A nylon gear turns loose on a nylon shaft, and this ring couples the two until the load passes about 0.15 N m. Taking the gear's top face as datum, four radial ridges rise 1.2 mm from it at 90° spacing, with 40° flanks and a 0.6 mm crest, between radii of 3.7 and 6.5 mm; the shaft is 7 mm round with flats 5.4 mm apart, and the flats lie at 45° to the ridges. A coil spring, 9.6 mm outside and 7.8 mm inside, presses on the ring with up to 21 N from a stop 13 mm up, and the housing leaves 15.5 mm across; the ring has to ride over the ridges many times in grease, and the yearly need is 20,000.

Riding over ridges is sliding wear, so the ring is acetal, which slides well on the nylon gear and shaft. It is moulded, 13 mm across and 3.5 mm high.

Its underside has four grooves that match the ridges' 40° flanks with 0.04 mm of play, so little motion is lost between gear and ring. They run out through the rim. At 1.24 mm deep they leave 2.26 mm of ring above.

The hole is 7.2 mm with flats 5.6 mm apart: 0.2 mm of play lets the ring lift 1.2 mm and drop back while the flats keep it turning with the shaft. It also lets the ring turn about 2.6° each way on the shaft, so some 5.3° is lost there when the load reverses. The flat top carries the spring, with 1.7 mm of ring outside the coil.

A ring that runs dry may hold to an estimated 0.33 N m, so the slip torque depends on the grease.

CAD program (CadQuery, mm):

```python
"""Clutch. The gear's top face, from which heights are given, is at z = 21 here; the ring's underside lies on it."""

import math
import cadquery as cq

DRAFT = 1.0
STAGES = [(0.5, 8, 35, 0.4, 3.5, 6), (0.5, 14, 33, 0.25, 7, 10), (0.5, 9, 37, 0.4, 11, 14.5), (0.8, 8, 24, 0.4, 15.5, 21)]
RUN = 0.2
SHAFT_D = 7
SHAFT_FLATS = 5.4
CLUTCH_D, CLUTCH_HEIGHT, DOGS, DOG_HEIGHT, DOG_FLANK = 13, 3.5, 4, 1.2, 40  # under the spring's 21 N it slips at 0.15 N m greased and 0.33 dry


def tan(degrees):
    return math.tan(math.radians(degrees))


def peg(d, root, tip, draft=DRAFT):
    """A round boss or cored hole from height root to tip, d across at its tip."""
    root_radius = d / 2 + abs(tip - root) * tan(draft)
    return (
        cq.Workplane("XZ")
        .polyline([(0, root), (root_radius, root), (d / 2, tip), (0, tip)])
        .close()
        .revolve(360, (0, 0, 0), (0, 1, 0))
    )


def flatted(d, flats, root, tip):
    """A round with two flats, which lie along x."""
    r, y = d / 2, flats / 2
    x = math.sqrt(r**2 - y**2)
    return (
        cq.Workplane("XY", origin=(0, 0, root))
        .moveTo(-x, -y)
        .lineTo(x, -y)
        .threePointArc((r, 0), (x, y))
        .lineTo(-x, y)
        .threePointArc((-r, 0), (-x, -y))
        .close()
        .extrude(tip - root)
    )


def dogs(z, inner, outer, play):
    """Radial ramps on z, over which the clutch slips."""
    half = 0.3 + play + DOG_HEIGHT / tan(DOG_FLANK)
    ramp = (
        cq.Workplane("YZ", origin=(inner, 0, z))
        .polyline([(-half, 0), (half, 0), (0.3 + play, DOG_HEIGHT + play), (-0.3 - play, DOG_HEIGHT + play)])
        .close()
        .extrude(outer - inner)
    )
    return [ramp.rotate((0, 0, 0), (0, 0, 1), (180 + 360 * i) / DOGS) for i in range(DOGS)]


z = STAGES[3][5]
clutch = peg(CLUTCH_D, z, z + CLUTCH_HEIGHT)
for dog in dogs(z, SHAFT_FLATS / 2 - 0.7, CLUTCH_D / 2 + 1, 0.04):
    clutch = clutch.cut(dog)
clutch = clutch.cut(flatted(SHAFT_D + RUN, SHAFT_FLATS + RUN, z - 1, z + CLUTCH_HEIGHT + 1))

result = clutch
```
